Two taper bearings, 47 mm outside, sit in the bore of a toothed wheel in a robot's elbow, with the last cup flush with the wheel's rear face; a part is needed that keeps them there while the wheel turns at 1,800 rpm in grease. The wheel is 15 mm thick and has six plain holes for M3 x 18 screws on a 93 mm circle, put in from its front with thread lock; the next wheel turns 4 mm behind its rear face, the last bearing's rollers and inner ring stand out behind its cup, up to 42.4 mm across, and mating pinions come within 54 mm of the axis. Friction in a sliding spline can push the bearings out with about 0.3 kN, and 1,000 a year are wanted.

Only 4 mm is free behind the wheel, so neither screw heads nor nuts fit there. The retainer is therefore a flat ring that is its own nut: 3.04 mm S235 with six tapped M3 holes. The screws reach 18 - 15 = 3 mm into it and end flush, which leaves 0.96 mm to the next wheel. Six turns of thread are enough, as 0.3 kN shared by six screws is 50 N each.

The bore is 44 mm. It overlaps the 47 mm cup by 1.5 mm all round, and clears the turning rollers by 0.8 mm. Outside, the ring measures 104 mm across four short flats and 104.4 mm between them, so it stays 1.8 mm inside the pinions' tips and keeps 4 mm of steel beyond the threads.

Laser cutting gives the whole outline in one pass. Tapping and tumbling follow, and a film of oil protects it until it runs in grease. The threads are degreased before the screws go in, or the thread lock would not hold.

The model, in build123d:

```python
"""Bearing retainer. z runs to the rear along the wheel's axis, and the wheel's rear face lies at z = 22."""

import math
from typing import NamedTuple
from build123d import *

PITCH = {3: 0.5, 4: 0.7, 5: 0.8, 6: 1, 8: 1.25, 10: 1.5, 12: 1.75, 16: 2, 20: 2.5}  # ISO 261
TAP_DRILL = {3: 2.5, 4: 3.3, 5: 4.2, 6: 5, 8: 6.8, 10: 8.5, 12: 10.2, 16: 14, 20: 17.5}
CLEARANCE = {3: 3.4, 4: 4.5, 5: 5.5, 6: 6.6, 8: 9, 10: 11, 12: 13.5, 16: 17.5, 20: 22}  # ISO 273, medium
COUNTERBORE = {3: 6.5, 4: 8, 5: 10, 6: 11, 8: 14.5, 10: 17.5, 12: 20, 16: 26}
WASHER = {6: (6.4, 11), 8: (8.4, 15)}


def facing(way, at=0):
    """The work plane that looks along an axis, at that coordinate. Its own axes: +X (y, z), -X (-y, z), +Y (z, x), -Y (x, z), +Z (x, y), -Z (x, -y)."""
    first, normal = {"+X": ((0, 1, 0), (1, 0, 0)), "-X": ((0, -1, 0), (-1, 0, 0)), "+Y": ((0, 0, 1), (0, 1, 0)),
                     "-Y": ((1, 0, 0), (0, -1, 0)), "+Z": ((1, 0, 0), (0, 0, 1)), "-Z": ((1, 0, 0), (0, 0, -1))}[way]
    return Plane(tuple(abs(n) * at for n in normal), first, normal)


def polar(radius, angle):
    return radius * math.cos(math.radians(angle)), radius * math.sin(math.radians(angle))


def circle_of(count, diameter, start=0, spread=(0,)):
    """Places on a bolt circle; with spread, a group at each."""
    return [polar(diameter / 2, start + 360 * k / count + a) for k in range(count) for a in spread]


def oblong(u0, u1, v0, v1, r=0):
    return [(u0, v0, r), (u1, v0, r), (u1, v1, r), (u0, v1, r)]


def centred(size, r=0, u=0, less=0):
    a, b = (side / 2 - less for side in size)
    return oblong(u - a, u + a, -b, b, r)


class Holes(NamedTuple):
    """Like holes that enter at a work plane and run against its normal."""
    plane: Plane
    at: list
    d: float
    depth: float  # of the full diameter
    through: bool = False
    thread: float = 0  # major diameter
    thread_depth: float = 0
    pitch: float = 0
    sink_d: float = 0  # counterbore
    sink: float = 0
    reamed: bool = False

    def moved(self, place):
        return self._replace(plane=Plane(place * self.plane.location))

    @property
    def from_behind(self):
        """Through holes, as drilled from their far end."""
        plane = self.plane.offset(-self.depth)
        return self._replace(plane=Plane(plane.origin, plane.x_dir, -plane.z_dir), at=[(u, -v) for u, v in self.at], sink=0)

    @property
    def drill(self):
        return round(self.d - self.reamed * (0.2 if self.d <= 13 else 0.5), 1)

    def places(self, z=0):
        return [self.plane.location * Pos(u, v, z) for u, v in self.at]


class Bolts(NamedTuple):
    """A screwed joint. The plane is the joint's face, and looks toward the heads."""
    plane: Plane
    at: list
    size: int
    length: int
    grip: float  # from the face to the heads
    sink: float = 0  # depth of the counterbores
    nut: float = 0  # thickness of the second piece, if the hole goes through it
    washer: float = 0  # thickness of the washers, which is part of the grip

    def moved(self, place):
        return self._replace(plane=Plane(place * self.plane.location))

    def places(self, frame=Location()):
        return [frame * self.plane.location * Pos(u, v, self.grip) for u, v in self.at]

    @property
    def clear(self):
        top = self.grip + (self.sink or -self.washer)
        holes = Holes(self.plane.offset(top), self.at, CLEARANCE[self.size], top, True)
        return holes._replace(sink_d=WASHER[self.size][1] + 1 if self.washer else COUNTERBORE[self.size], sink=self.sink + self.washer) if self.sink else holes

    @property
    def for_nuts(self):
        """Plain holes in the second piece, which has nuts behind it."""
        return Holes(self.plane, self.at, CLEARANCE[self.size], self.nut, True)

    def nut_places(self, frame):
        return [frame * place for place in self.for_nuts.from_behind.places()]

    @property
    def tapped(self):
        pitch = PITCH[self.size]
        thread = math.ceil(self.length - self.grip + 1.6 * pitch)
        return Holes(self.plane, self.at, TAP_DRILL[self.size], self.nut or thread + 1.6 * pitch, bool(self.nut), self.size, self.nut or thread, pitch)


class Sheet(NamedTuple):
    """A sheet-metal piece: its flat outline on a plane, and bends (u, angle) across it."""
    t: float
    outline: list
    plane: Plane = Plane.XY
    bends: tuple = ()
    holes: tuple = ()  # Holes, where they lie after bending
    windows: tuple = ()  # outlines in the flat

    @property
    def radius(self):
        return math.ceil(1.25 * self.t)

    def allowance(self, angle):
        return math.radians(abs(angle)) * (self.radius + 0.43 * self.t)

    def hinge(self, k):
        u, angle = self.bends[k]
        return Vector(u - self.allowance(angle) / 2, 0, self.t + self.radius if angle > 0 else -self.radius)

    def panel(self, k):
        """Where the flat lies after k bends."""
        place = self.plane.location
        for i, (_, angle) in enumerate(self.bends[:k]):
            place = place * Pos(self.hinge(i)) * Rot(0, -angle, 0) * Pos(-self.hinge(i)) * Pos(-self.allowance(angle), 0, 0)
        return place


WHEEL_FACE, WHEEL_WIDTH = {"roll": 7, "bend": 26, "twist": 45}, 15
RETAINER_T = 3.04
RETAINER_BOLTS = Bolts(facing("-Z", WHEEL_FACE["roll"] + WHEEL_WIDTH), circle_of(6, 93), 3, 18, WHEEL_WIDTH, nut=RETAINER_T)
BEARING_RETAINER = Sheet(RETAINER_T, centred((104, 104), 51.5), facing("+Z", RETAINER_BOLTS.plane.origin.Z), holes=(Holes(RETAINER_BOLTS.plane, [(0, 0)], 44, RETAINER_T, True), RETAINER_BOLTS.tapped))


def corners(points):
    """For each corner (u, v, radius): where its rounding starts, its middle and its end, and the radius, positive for a left turn."""
    found = []
    for k, point in enumerate(points):
        here, before, after = (Vector(*p[:2]) for p in (point, points[k - 1], points[(k + 1) % len(points)]))
        r = point[2] if len(point) > 2 else 0
        a, b = (before - here).normalized(), (after - here).normalized()
        if not r:
            found.append((here, here, here, 0))
            continue
        half = math.acos(a.dot(b)) / 2
        found.append((here + a * (r / math.tan(half)), here + (a + b).normalized() * (r / math.sin(half) - r), here + b * (r / math.tan(half)), math.copysign(r, b.cross(a).Z)))
    return found


def outline(points):
    """The face inside a polygon with rounded corners."""
    edges, rounds = [], corners(points)
    for (start, middle, end, r), following in zip(rounds, rounds[1:] + rounds[:1]):
        if r:
            edges.append(Edge.make_three_point_arc(start, middle, end))
        if (following[0] - end).length > 1e-6:
            edges.append(Edge.make_line(end, following[0]))
    face = Face(Wire(edges))
    return face if face.normal_at().Z > 0 else outline(points[::-1])


def turned(profile, plane=Plane.XY, at=(0, 0)):
    """A closed profile of (diameter, z, corner radius) revolved about the plane's normal."""
    with BuildPart() as part:
        revolve(Plane.XZ * outline([(p[0] / 2, *p[1:]) for p in profile]), Axis.Z)
    return plane.location * Pos(*at) * part.solid()


def drum(profile, plane=Plane.XY, at=(0, 0)):
    """A solid of revolution from its outside alone."""
    return turned([*([(0, profile[0][1])] if profile[0][0] else []), *profile, *([(0, profile[-1][1])] if profile[-1][0] else [])], plane, at)


def drilled(*patterns):
    """What drill, tap, reamer and counterbore take out."""
    tools = []
    for h in patterns:
        profile = [(h.sink_d, 0), (h.sink_d, -h.sink)] if h.sink else []
        if h.thread:
            profile += [(h.thread, -h.sink), (h.thread, -h.thread_depth)]
        if h.depth > h.thread_depth:
            profile += [(h.d, -max(h.sink, h.thread_depth)), (h.d, -h.depth)]
        if not h.through:
            profile += [(h.drill, -h.depth), (h.drill, -h.depth - 1), (0, -h.depth - 1 - 0.3 * h.drill)] if h.reamed else [(0, -h.depth - 0.3 * h.d)]
        tool = drum(profile)
        tools += [place * tool for place in h.places()]
    return tools


sheet = BEARING_RETAINER

flat = outline(sheet.outline)
for window in sheet.windows:
    flat = flat - outline(window)
strip = lambda u0, u1: (flat & outline(oblong(u0, u1, -2000, 2000))).faces()
with BuildPart() as part:
    start = -2000
    for k, (u, angle) in enumerate(sheet.bends):
        hinge = sheet.hinge(k)
        add([sheet.panel(k) * Solid.extrude(face, (0, 0, sheet.t)) for face in strip(start, hinge.X)])
        start = hinge.X + sheet.allowance(angle)
        for zone in strip(hinge.X, start):
            span = zone.bounding_box()
            edge = facing("+X", hinge.X) * outline(oblong(span.min.Y, span.max.Y, 0, sheet.t))
            add(sheet.panel(k) * Solid.revolve(edge, abs(angle), Axis(hinge, (0, -angle, 0))))
    add([sheet.panel(len(sheet.bends)) * Solid.extrude(face, (0, 0, sheet.t)) for face in strip(start, 2000)])
    if sheet.holes:
        add(drilled(*sheet.holes), mode=Mode.SUBTRACT)

result = part.part
```
